- Braces three slim rods along a bare stretch of an underwater frame, and shields a moving plunger and a sensor lead from knocks below.
- Datum: the front face of the frame's rear plate, and the frame's axis with y up.
- Rods: M3, at (0, 31) and (±24, -23). The part slides on from their free ends. At the lower rods it is held against the rear plate.
- The next nuts forward begin 87 mm from the datum.
- A pusher of 42 mm diameter travels along the axis through the whole length.
- The lead, 2 mm thick, runs at (10, -24).
- It must trap no air under water.
- 20 a year.

One part can brace and shield if it is printed; cut from sheet it would be several pieces to join. PA12 is sintered without hollows that could trap air; only its fine pores, a few percent of its volume, keep some, about 1 cm³ in the whole part, which lifts it by a mere gram.

A 4 mm bulkhead stands 18 mm from the rear plate and holds all three rods. Its 46 mm window clears the pusher by 2 mm, and a 5 mm slot passes the lead. From the rear plate a tray runs 63 mm forward. Its floor is 2.5 mm thick and its top lies 2 mm below the lead; side walls 10.5 mm high guard the lead from the sides.

The lower rods run through four posts at 17 mm pitch and a lower block at the rear end. Separate posts let water drain and leave the rods visible. Their tops stay about 4 mm clear of the pusher. Beyond the tray's own nuts the lower rods have 22 mm to go to the next ones; the top rod is braced by the bulkhead alone. A small flat foot hangs below the bulkhead.

CAD program (CadQuery, mm):

```python
"""Switch tray. The bulkhead that braces the rods, and the tray that guards the plunger and the sensor's lead from below."""

import math
import cadquery as cq

M3_CLEAR = 3.4
TOP_Z = 31
LOWER_Y = 24
LOWER_Z = -23
RODS = [(0, TOP_Z), (-LOWER_Y, LOWER_Z), (LOWER_Y, LOWER_Z)]
PLATE_T, PLATE_R, LOBE_R = 4, 31, 5.5
REAR_X = -190
WINDOW_D = 46
TRAY_X, TRAY_L, BULKHEAD_X = REAR_X + PLATE_T, 63, -168
TRAY_FLOOR, TRAY_T, TRAY_WALL_Y, TRAY_WALL_Z = -29.5, 2.5, 20, -19
TRAY_POSTS, POST_PITCH, POST_L, POST_W, POST_Z = 4, 17, 5, 9, -14
FOOT_L, FOOT_W, FOOT_Z = 19, 26, -36
LEAD_Y = 10
LEAD_Z = -24


def plate(z):
    """A disc with a lobe for each tie rod."""
    return (
        cq.Workplane("XY", origin=(0, 0, z))
        .circle(PLATE_R)
        .extrude(PLATE_T)
        .pushPoints(RODS)
        .circle(LOBE_R)
        .extrude(PLATE_T)
        .edges("|Z")
        .filter(lambda e: abs(math.hypot(e.Center().x, e.Center().y) - PLATE_R) < 0.01 and abs(e.Center().y) > 1)
        .fillet(12)
        .pushPoints(RODS)
        .circle(M3_CLEAR / 2)
        .cutThruAll()
    )


bulkhead, width = BULKHEAD_X - TRAY_X, 2 * LOWER_Y + POST_W
posts = [TRAY_L - POST_L - k * POST_PITCH for k in range(TRAY_POSTS)]

window = cq.Workplane("XY", origin=(0, 0, bulkhead)).circle(WINDOW_D / 2).extrude(PLATE_T)
web = (
    cq.Workplane("XY", origin=(0, FOOT_Z, bulkhead))
    .rect(FOOT_W - 8, TRAY_FLOOR - FOOT_Z, centered=(True, False))
    .extrude(PLATE_T)
)
foot = cq.Workplane("XY", origin=(0, FOOT_Z + TRAY_T / 2, bulkhead + 1)).box(FOOT_W, TRAY_T, FOOT_L)
floor = (
    cq.Workplane("XY", origin=(0, TRAY_FLOOR, 0))
    .rect(width, TRAY_T, centered=(True, False))
    .extrude(TRAY_L)
)
wall_x = TRAY_WALL_Y - TRAY_T / 2
walls = (
    cq.Workplane("XY", origin=(0, TRAY_FLOOR, 0))
    .pushPoints([(-wall_x, 0), (wall_x, 0)])
    .rect(TRAY_T, TRAY_WALL_Z - TRAY_FLOOR, centered=(True, False))
    .extrude(TRAY_L)
)
tray = plate(bulkhead).cut(window).union(web).union(foot).union(floor).union(walls)

for start, top in [(0, TRAY_WALL_Z + 1), *[(z, POST_Z) for z in posts]]:
    post = (
        cq.Workplane("XY", origin=(0, TRAY_FLOOR, start))
        .pushPoints([(-LOWER_Y, 0), (LOWER_Y, 0)])
        .rect(POST_W, top - TRAY_FLOOR, centered=(True, False))
        .extrude(POST_L)
    )
    for x in (-LOWER_Y, LOWER_Y):
        single = (
            cq.Workplane("XY", origin=(x, TRAY_FLOOR, start))
            .rect(POST_W, top - TRAY_FLOOR, centered=(True, False))
            .extrude(POST_L)
            .edges("|Z and >Y")
            .fillet(3)
        )
        tray = tray.union(single)

rod_holes = cq.Workplane("XY").pushPoints(RODS[1:]).circle(M3_CLEAR / 2).extrude(TRAY_L)
lead_slot = (
    cq.Workplane("XY")
    .center(LEAD_Y / 2, LEAD_Z / 2)
    .slot2D(math.hypot(LEAD_Y, LEAD_Z) + 5, 5, math.degrees(math.atan2(LEAD_Z, LEAD_Y)))
    .extrude(TRAY_L)
)

result = tray.cut(rod_holes).cut(lead_slot)
```
